An IEC 60320 C14 plug on a mains cord needs its outer body. Depths run from the centre of the mouth.

1. Take a C13 boss of 23 x 15.8 mm with two bevelled corners, one way round only, in an opening of at least 24.25 x 16.3 mm, 17 mm deep.
2. Hold a rigid blade carrier. Its face at 17 mm is 20 x 13.6 mm; from 18.5 to 20.5 mm deep it is 23 x 16.6 mm. Behind that, walls within 18.6 x 10 mm, centred 2 mm toward the unbevelled side, reach 35 mm.
3. Enclose the crimps and cores behind it, and a 7 mm PVC-sheathed cord whose sheath starts at 42 mm.
4. Withstand 60 N on the cord or on a blade.
5. Let fingers pull the plug straight out by its two wide faces, and ease the cord's bending.
6. Stay within 32 x 23 mm across.

Yearly need: 100,000, for dry rooms.

PVC moulded over the wired carrier seals in the crimps and fuses with the sheath. Over 19 mm, 60 N on the cord gives 60 / (π x 7 x 19) = 0.14 MPa.

The opening is 24.5 x 16.5 mm at its floor, to allow for shrinkage, and widens by 0.6 degrees a side so that the slide can leave. Two 4.5 mm bevels key the boss. With walls of about 2 mm the shroud is 28.6 x 20.6 mm outside. At the floor, a PVC lip 1.5 mm thick covers the carrier's step and keeps it from pulling out: 60 N shears it at about 0.6 MPa.

The mould halves part at the sides. Three finger grooves, 0.8 mm deep, lie on each wide face, where they open along the pull. The body is 61 mm long. Its tapered tail has three ring grooves that leave 2 mm of PVC over the cord and let it bend.

The model, in FreeCAD:

```python
"""Plug body."""

import FreeCAD as App
import Part
from FreeCAD import Vector
from math import cos, pi, radians, sin, sqrt, tan

DRAFT = 0.6  # degrees
GATE_W, GATE_DEPTH, GATE_STUB = 2.5, 1.2, 0.1  # edge gate of the blade carrier
LEAD_IN = 0.6  # the broken inner edge of the mouth
CORD_D, CORE_D, WIRE_D = 7, 2.4, 1.3  # H05VV-F 3G1.0
LAY_R = 1.42
BARE = 0.8
PLUG_SHEATH_Z = 42
CROTCH = 2.5  # the PVC is left out where the cores still lie together
INLET, INLET_DEPTH, INLET_BEVEL, INLET_CORNER = (24.5, 16.5), 17, 4.5, 3  # keeps 24.25 x 16.3 where the PVC shrinks freely
BLADE_PITCH, EARTH_OFFSET = 14, 4
FLANGE_D, FLANGE_T = 5, 1.2
BARREL_D, BARREL_BORE, BARREL_L, CRIMPED_D = 2.8, 1.5, 4.4, 1  # a seamless tube; its hexagon crimp squeezes 1 mm2 of strands to 0.8
SHROUD, SHROUD_L, SHROUD_BEVEL, SHROUD_CORNER = (28.6, 20.6), 21, 5.8, 3
GRIP_W, GRIP_END_W, GRIP_END, GRIP_CORNER = 27.4, 26, 39, 4.5
RIDGE_Z, RIDGE_PITCH, RIDGE_GROOVE = 32.5, 3.2, (15, 1.8, 0.8)
BOOT_R, BOOT_END_R, BOOT_BLEND, PLUG_L = 8.25, 7.25, 0.8, 61
RING_Z, RING_PITCH, RING_W, RING_ROOT_R = 53, 4.2, 1.6, 5.5
CARRIER, CARRIER_CORNER, CARRIER_T, CARRIER_LIP = (23, 16.6), 6.5, 3.5, 1.5
TROUGH, TROUGH_WALL, TROUGH_END, PARTITION_END = (18.6, 10), 1.4, 35, 28
TROUGH_ROOT = 0.005  # inner corners are all but sharp at the carrier and get rounder with the draft
CARRIER_BACK = INLET_DEPTH + CARRIER_T
BARREL_Z = CARRIER_T + FLANGE_T + 0.5
BLADES = [Vector(side * BLADE_PITCH / 2, -EARTH_OFFSET / 2, INLET_DEPTH) for side in (1, -1)]
EARTH_BLADE = Vector(0, EARTH_OFFSET / 2, INLET_DEPTH)
CORES = {"line": (120, BLADES[0]), "neutral": (240, BLADES[1]), "earth": (0, EARTH_BLADE)}
PLUG_BOWS = {"line": [], "neutral": [], "earth": [(0, 4.8, 34)]}


def slope(length, angle=DRAFT):
    return length * tan(radians(angle))


def mirrored(side):
    """Points of a symmetrical outline, from those on its +x side."""
    return side + [(-u, v) for u, v in reversed(side)]


def polygon(corners):
    return Part.makePolygon(corners + corners[:1])


def outline(corners, radii):
    """Closed wire round the corners, each rounded to its own radius."""
    bends = []
    for i, (corner, radius) in enumerate(zip(corners, radii)):
        if not radius:
            bends.append([corner])
            continue
        back = corners[i - 1] - corner
        ahead = corners[(i + 1) % len(corners)] - corner
        back.normalize()
        ahead.normalize()
        half = back.getAngle(ahead) / 2
        inwards = back + ahead
        inwards.normalize()
        reach = radius / tan(half)
        bends.append([corner + back * reach, corner + inwards * (radius / sin(half) - radius), corner + ahead * reach])
    edges = []
    for bend, following in zip(bends, bends[1:] + bends[:1]):
        if len(bend) == 3:
            edges.append(Part.Arc(*bend).toShape())
        edges.append(Part.LineSegment(bend[-1], following[0]).toShape())
    return Part.Wire(edges)


def cord_seat(start, end):
    return Part.makeCylinder(CORD_D / 2, end - start, Vector(0, 0, start))


def gate_stub(x, z):
    """Room in the PVC for what is left of an inner moulding's gate."""
    return Part.makeBox(2 * GATE_STUB, GATE_W, GATE_DEPTH, Vector(x - GATE_STUB, -GATE_W / 2, z - GATE_DEPTH))


def plug_run(name):
    """Points that a core passes from its barrel to the sheath."""
    angle, blade = CORES[name]
    start = blade + Vector(0, 0, BARREL_Z + BARREL_L + BARE)
    end = Vector(LAY_R * sin(radians(angle)), LAY_R * cos(radians(angle)), PLUG_SHEATH_Z)
    return [start, *(Vector(*bow) for bow in PLUG_BOWS[name]), end]


def insulated(run):
    """A core that points along z at each point of its run, with two tangent arcs from each to the next."""
    edges = []
    for p, q in zip(run, run[1:]):
        middle = (p + q) * 0.5
        chord = middle - p
        length = chord.Length
        on_arc = p + (chord + Vector(0, 0, length)) * (length / (2 * (length + chord.z)))
        edges += [Part.Arc(p, on_arc, middle).toShape(), Part.Arc(middle, p + q - on_arc, q).toShape()]
    section = Part.Wire([Part.makeCircle(CORE_D / 2, run[0])])
    return Part.Wire(edges).makePipeShell([section], True, False)


def rounded(inset, z, thickness):
    """Plate with the outline of the carrier."""
    x, y = CARRIER[0] / 2 - inset, CARRIER[1] / 2 - inset
    corners = [Vector(u, v, z) for u, v in mirrored([(x, -y), (x, y)])]
    return Part.Face(outline(corners, 4 * [CARRIER_CORNER - inset])).extrude(Vector(0, 0, thickness))


def flared(depth, angle):
    """The inlet's outline at the given depth, widening towards the mouth."""
    sections = []
    for z in (0, depth):
        grow = slope(depth - z, angle)
        x, y = INLET[0] / 2 + grow, INLET[1] / 2 + grow
        bevel = INLET_BEVEL + (2 - sqrt(2)) * grow
        corners = [Vector(u, v, z) for u, v in mirrored([(x, -y), (x, y - bevel), (x - bevel, y)])]
        radii = [INLET_CORNER + grow, 0.8 + grow, 0.8 + grow]
        sections.append(outline(corners, radii + radii[::-1]))
    return Part.makeLoft(sections, True, True)


def inlet():
    """The room that takes the C13 boss."""
    return flared(INLET_DEPTH, DRAFT).fuse(flared(LEAD_IN, 45))


def trough_walls(z):
    """Outer x and y, inner y and both sides of a partition, at the given height."""
    inset = slope(z - CARRIER_BACK)
    x, y = TROUGH[0] / 2, TROUGH[1] / 2
    near, far = (BLADE_PITCH / 2 - TROUGH_WALL) / 2, (BLADE_PITCH / 2 + TROUGH_WALL) / 2
    return x - inset, y - inset, y - TROUGH_WALL + inset, near + inset, far - inset


def rail_sections(z):
    """The trough's long walls, which go on where the partitions end."""
    x, y, inner_y, near, _ = trough_walls(z)
    return [
        polygon([Vector(u, v - EARTH_OFFSET / 2, z) for u, v in ((x1, y1), (x2, y1), (x2, y2), (x1, y2))])
        for x1, x2, y1, y2 in ((-x, x, -y, -inner_y), (near, x, inner_y, y), (-x, -near, inner_y, y))
    ]


def carrier_outside():
    """Stepped plate, and a trough round line and neutral that parts the crimps and keeps the cores off the grip's faces."""
    sections = []
    for z in (CARRIER_BACK, PARTITION_END):
        x, y, inner_y, near, far = trough_walls(z)
        side = [(x, -y), (x, -inner_y), (far, -inner_y), (far, inner_y),
                (x, inner_y), (x, y), (near, y), (near, -inner_y)]
        root = TROUGH_ROOT + slope(z - CARRIER_BACK)
        radii = [0, 0, root, root, 0, 0, 0, root]
        corners = [Vector(u, v - EARTH_OFFSET / 2, z) for u, v in mirrored(side)]
        sections.append(outline(corners, radii + radii[::-1]))
    trough = Part.makeLoft(sections, True, True)
    rails = [  # the cores cross the partitions here
        Part.makeLoft([low, high], True, True)
        for low, high in zip(rail_sections(PARTITION_END), rail_sections(TROUGH_END))
    ]
    return trough.multiFuse([
        *rails,
        rounded(CARRIER_LIP, INLET_DEPTH, CARRIER_LIP),
        rounded(0, INLET_DEPTH + CARRIER_LIP, CARRIER_T - CARRIER_LIP),
    ]).removeSplitter()


def grip_outline(inset):
    """Corners of the grip in the XZ plane, with all four sides moved in."""
    lean = (GRIP_W - GRIP_END_W) / 2 / (GRIP_END - SHROUD_L)
    low, high = SHROUD_L + inset, GRIP_END - inset
    low_x, high_x = (GRIP_W / 2 - lean * (z - SHROUD_L) - inset * sqrt(1 + lean ** 2) for z in (low, high))
    return [(low_x, low), (high_x, high), (-high_x, high), (-low_x, low)]


def finger_groove(up, z):
    length, width, depth = RIDGE_GROOVE
    sections = []
    for level in (0, depth):
        inset = slope(level, 10)
        u, v = length / 2 - inset, width / 2 - inset
        y = up * (SHROUD[1] / 2 - level)
        corners = [Vector(u, y, z - v), Vector(u, y, z + v), Vector(-u, y, z + v), Vector(-u, y, z - v)]
        sections.append(outline(corners, 4 * [0.5 - inset]))
    return Part.makeLoft(sections, True, True)


def plug_outside():
    """Keyed shroud, grip and grooved tail."""
    x, y = SHROUD[0] / 2, SHROUD[1] / 2
    side = [(x - SHROUD_CORNER, -y), (x - slope(y - SHROUD_CORNER, 1), SHROUD_CORNER - y), (x, 0),
            (x - slope(y - SHROUD_BEVEL, 1), y - SHROUD_BEVEL), (x - SHROUD_BEVEL, y)]
    half_grip = Part.makeLoft([
        polygon([Vector(u, 0, v) for u, v in grip_outline(0)]),
        polygon([Vector(u, -y, v) for u, v in grip_outline(slope(y, 1))]),
    ], True, True)
    corners = [e for e in half_grip.Edges if e.CenterOfMass.y < 0.01 - y and abs(e.CenterOfMass.x) > 1]
    half_grip = half_grip.makeFillet(GRIP_CORNER, corners)
    rim = [e for e in half_grip.Edges if e.CenterOfMass.z > GRIP_END - 0.5 and e.CenterOfMass.y < -1]
    half_grip = half_grip.makeFillet(0.8, rim)
    grip = half_grip.fuse(half_grip.mirror(Vector(0, 0, 0), Vector(0, 1, 0)))

    # its sides lean in from the parting line
    shroud = Part.Face(polygon([Vector(u, v, 0) for u, v in mirrored(side)])).extrude(Vector(0, 0, SHROUD_L + 0.4))
    upright = [e for e in shroud.Edges if e.BoundBox.ZLength > SHROUD_L and abs(e.CenterOfMass.y) > 1]
    shroud = shroud.makeFillet(1.5, upright)
    shroud = shroud.makeFillet(0.6, [e for e in shroud.Edges if e.CenterOfMass.z < 0.01])

    profile = [(0, GRIP_END - 0.5), (BOOT_R + BOOT_BLEND + 0.5, GRIP_END - 0.5), (BOOT_R, GRIP_END + BOOT_BLEND),
               (BOOT_END_R, PLUG_L - 0.4), (CORD_D / 2, PLUG_L), (0, PLUG_L)]
    boot = Part.Face(outline([Vector(r, 0, z) for r, z in profile], [0, 0, 2, 1, 0, 0]))
    boot = boot.revolve(Vector(0, 0, 0), Vector(0, 0, 1), 360)
    body = shroud.fuse(grip).fuse(boot)

    for z in (RING_Z - RING_PITCH, RING_Z, RING_Z + RING_PITCH):  # grooves that let the tail bend
        ring = Part.Face(polygon([
            Vector(RING_ROOT_R, 0, z - RING_W / 3), Vector(RING_ROOT_R + 3, 0, z - RING_W * 0.6),
            Vector(RING_ROOT_R + 3, 0, z + RING_W * 0.6), Vector(RING_ROOT_R, 0, z + RING_W / 3),
        ]))
        body = body.cut(ring.revolve(Vector(0, 0, 0), Vector(0, 0, 1), 360))

    for up in (1, -1):  # finger grooves
        for z in (RIDGE_Z - RIDGE_PITCH, RIDGE_Z, RIDGE_Z + RIDGE_PITCH):
            body = body.cut(finger_groove(up, z))
    return body


def crimped_contact():
    """Flange behind the carrier, crimped barrel and bare wire; z = 0 is the floor of the shroud."""
    crimp_area = pi / 4 * (BARREL_D ** 2 - BARREL_BORE ** 2 + CRIMPED_D ** 2)
    crimp_r = sqrt(crimp_area / (1.5 * sqrt(3)))
    hexagon = polygon([Vector(crimp_r * cos(i * pi / 3), crimp_r * sin(i * pi / 3), BARREL_Z) for i in range(6)])
    flange = Part.makeCylinder(FLANGE_D / 2, FLANGE_T, Vector(0, 0, CARRIER_T))
    return flange.multiFuse([
        Part.makeCylinder(BARREL_D / 2, BARREL_Z - CARRIER_T - FLANGE_T, Vector(0, 0, CARRIER_T + FLANGE_T)),
        Part.Face(hexagon).extrude(Vector(0, 0, BARREL_L)),
        Part.makeCylinder(WIRE_D / 2, 2 * BARE, Vector(0, 0, BARREL_Z + BARREL_L)),
    ])


def plug_inserts():
    """What the plug body is moulded over; it embeds flanges, crimps and cores."""
    contact = crimped_contact()
    return [carrier_outside(), gate_stub(CARRIER[0] / 2, CARRIER_BACK),
            *(contact.translated(blade) for _, blade in CORES.values()),
            *(insulated(plug_run(name)) for name in CORES),
            cord_seat(PLUG_SHEATH_Z - CROTCH, PLUG_L)]


def make_plug_body():
    body = plug_outside()
    for room in [inlet(), *plug_inserts()]:
        body = body.cut(room)
    return body.removeSplitter()


result = make_plug_body()
Part.show(result)
```
